Conveyor legs must lengthen by 330 mm in 15 mm steps. This part slides in a square post, 42 mm inside, and carries a caster at its foot.

Measure from the post's lower mouth. Fully in, this part's foot is 6 mm up. A spring pin, 8 mm across, comes through the post's inner side at 134 mm and must drop into this part at every step. Nuts inside the post reach down to 475 mm, and the part must stay below them. A plate 36.7 mm square will be welded into the foot to take the caster.

The pin alone carries 2,140 N. The caster trails 48 mm, so the leg also sees 103 Nm. It slides often, in damp and dust. 21,000 a year.

Standard 40 mm square tube with a 1.5 mm wall slides in the 42 mm post and takes the foot plate in its 37 mm bore.

There are 23 holes at 15 mm pitch, through the inner wall only. The first is 128 mm above the foot, to meet the pin when the leg is fully in; the last is at 458. Sawn to 468 mm, the tube ends about 1 mm below the nuts and keeps 144 mm in the post at full stroke.

The pin bears on the wall with 2,140 / (8 × 1.5) = 178 N/mm², half of what S355 yields at. Holes of 8.5 mm let the pin spring in and leave 6.5 mm of steel between them. Bending at a hole adds about 45 N/mm². Zinc plate suits a sliding face better than paint, which would scrape off.

The part in CadQuery (millimetres):

```python
"""Inner leg. Stands on z = 0, which is 6 above the post's mouth when the leg is fully in. The spring pin drops into one of the holes in its +x face and carries the load."""

import cadquery as cq

LEG_STROKE = 330
INNER = 40
TUBE_R = 4
INNER_WALL = 1.5
INNER_L = 468
KNOB_UP = 134
HEIGHT_STEP, HEIGHT_HOLE = 15, 8.5
STEM_HEX_H = 6
HEIGHT_HOLES = [KNOB_UP - STEM_HEX_H + out for out in range(0, LEG_STROKE + 1, HEIGHT_STEP)]  # above the inner leg's foot


def box_tube(width, height, wall, radius, length):
    outer = cq.Workplane("XY").rect(width, height).extrude(length).edges("|Z").fillet(radius)
    bore = (
        cq.Workplane("XY")
        .rect(width - 2 * wall, height - 2 * wall)
        .extrude(length)
        .edges("|Z")
        .fillet(radius - wall)
    )
    return outer.cut(bore)


tube = box_tube(INNER, INNER, INNER_WALL, TUBE_R, INNER_L)
holes = (
    cq.Workplane("YZ")
    .pushPoints([(0, up) for up in HEIGHT_HOLES])
    .circle(HEIGHT_HOLE / 2)
    .extrude(INNER)
)

result = tube.cut(holes)
```
